Design the bottom of an electrics cabinet. It carries a 4.2 kg computer and a 0.8 kg power supply, and it is the common earth point.

Datum: cabinet centre, z = 0 at the underside.
- It rests on two 40 mm square tubes along x, centred at y = ±296, with M5 threads at x = ±250.
- Room: x ±333, y from −319 to 427.5, where the rear cover's inner face lies. Two M4 screws come through that cover at x = ±280, z = 15.
- Computer feet: M4 from above at x = −280 and 0, y = −140 and 20.
- Supply: M4 threads in its base at x = 175 and 225, y = 45 and 195.
- Earth leads, M4 from above: (280, 190), (280, 255), (280, 325), (280, 360), (280, 390), (−280, 370), (−280, −190), (−280, −240), (−220, −240).

Dry, indoors. 200 a year.

The earth leads decide the material. Galvanised sheet conducts at its surface and needs no paint, so no terminal has to be masked or scraped. At 200 a year it is laser-cut and folded from 1.5 mm.

The tray is 662 mm wide, which leaves 2 mm a side, and runs from the front tube's front face at y = −316 to the rear cover. Its side edges turn up 15 mm for stiffness. The rear edge turns up 26 mm to take the cover's screws at 15 mm. The side flanges stop 1.5 mm short of the rear one, so the corners fold freely.

Loose nuts under the tray or behind its rear flange would be awkward to hold once it is in. The computer, the earth leads and the rear cover therefore get 5.4 mm holes for pressed-in M4 nuts. The supply has its own threads and needs only 4.5 mm clearance holes. Four 5.5 mm holes meet the tubes' M5 threads.

The part in CadQuery (millimetres):

```python
"""Floor."""

import cadquery as cq

PANEL_T = 1.5
RUNNER_X = 366
RUNNER_W = 66
CROSS, CROSS_Y, CROSS_L = 40, 296, 2 * RUNNER_X - RUNNER_W
CROSS_SCREW_X = 250
CABINET_REAR = 429
DECK_HALF = CROSS_L / 2 - 2
REAR_SCREW_X = 280
REAR_SCREW_IN = 15
COMPUTER_AT = (-140, -60)
COMPUTER_PITCH = (280, 160)
SUPPLY_AT = (200, 120)
SUPPLY_PITCH = (50, 150)
FLOOR_EARTHS = {"inlet": (280, 360, 180), "supply": (280, 325, 180), "rear": (280, 390, 0), "leg": (280, 255, 0), "right": (280, 190, 0), "left": (-280, -190, 180),
                "front": (-280, -240, 180), "door": (-220, -240, -90), "lid": (-280, 370, 180)}  # a screw for each earth lead, and the way its terminal points
CLEAR = {3: 3.4, 4: 4.5, 5: 5.5, 6: 6.6, 10: 11}
CLINCH_HOLE = 5.4
BOTH = (-1, 1)


def corners(width, depth, x=0, y=0):
    return [(x + i * width / 2, y + j * depth / 2) for i in BOTH for j in BOTH]


def tray(half_x, y0, y1, t, sides, rear):
    """A sheet on z = 0 with flanges of these heights turned up."""
    zone = 2 * t
    centered = (True, False, False)

    length = y1 - zone - y0
    across = (
        cq.Workplane("XY", origin=(0, y0, 0))
        .box(2 * half_x, length, sides, centered=centered)
        .edges("|Y and <Z").fillet(2 * t)
    )
    across_inside = (
        cq.Workplane("XY", origin=(0, y0, t))
        .box(2 * (half_x - t), length, sides, centered=centered)
        .edges("|Y and <Z").fillet(t)
    )

    width = 2 * (half_x - zone)
    along = (
        cq.Workplane("XY", origin=(0, y0, 0))
        .box(width, y1 - y0, rear, centered=centered)
        .edges("|X and >Y and <Z").fillet(2 * t)
    )
    along_inside = (
        cq.Workplane("XY", origin=(0, y0 - t, t))
        .box(width, y1 - y0, rear, centered=centered)
        .edges("|X and >Y and <Z").fillet(t)
    )
    return across.cut(across_inside).union(along.cut(along_inside))


DECK_SCREWS = corners(2 * CROSS_SCREW_X, 2 * CROSS_Y)
EARTH_SCREWS = [at[:2] for at in FLOOR_EARTHS.values()]


def make_floor():
    rear = CABINET_REAR - PANEL_T
    return (
        tray(DECK_HALF, -CROSS_Y - CROSS / 2, rear, PANEL_T, sides=15, rear=26)
        .copyWorkplane(cq.Workplane("XY"))
        .pushPoints(DECK_SCREWS)
        .circle(CLEAR[5] / 2)
        .cutBlind(PANEL_T)
        .copyWorkplane(cq.Workplane("XY"))
        .pushPoints(corners(*COMPUTER_PITCH, *COMPUTER_AT) + EARTH_SCREWS)
        .circle(CLINCH_HOLE / 2)
        .cutBlind(PANEL_T)
        .copyWorkplane(cq.Workplane("XY"))
        .pushPoints(corners(*SUPPLY_PITCH, *SUPPLY_AT))
        .circle(CLEAR[4] / 2)
        .cutBlind(PANEL_T)
        .copyWorkplane(cq.Workplane("XZ", origin=(0, rear, 0)))
        .pushPoints([(s * REAR_SCREW_X, REAR_SCREW_IN) for s in BOTH])
        .circle(CLINCH_HOLE / 2)
        .cutBlind(PANEL_T)
    )


result = make_floor()
```
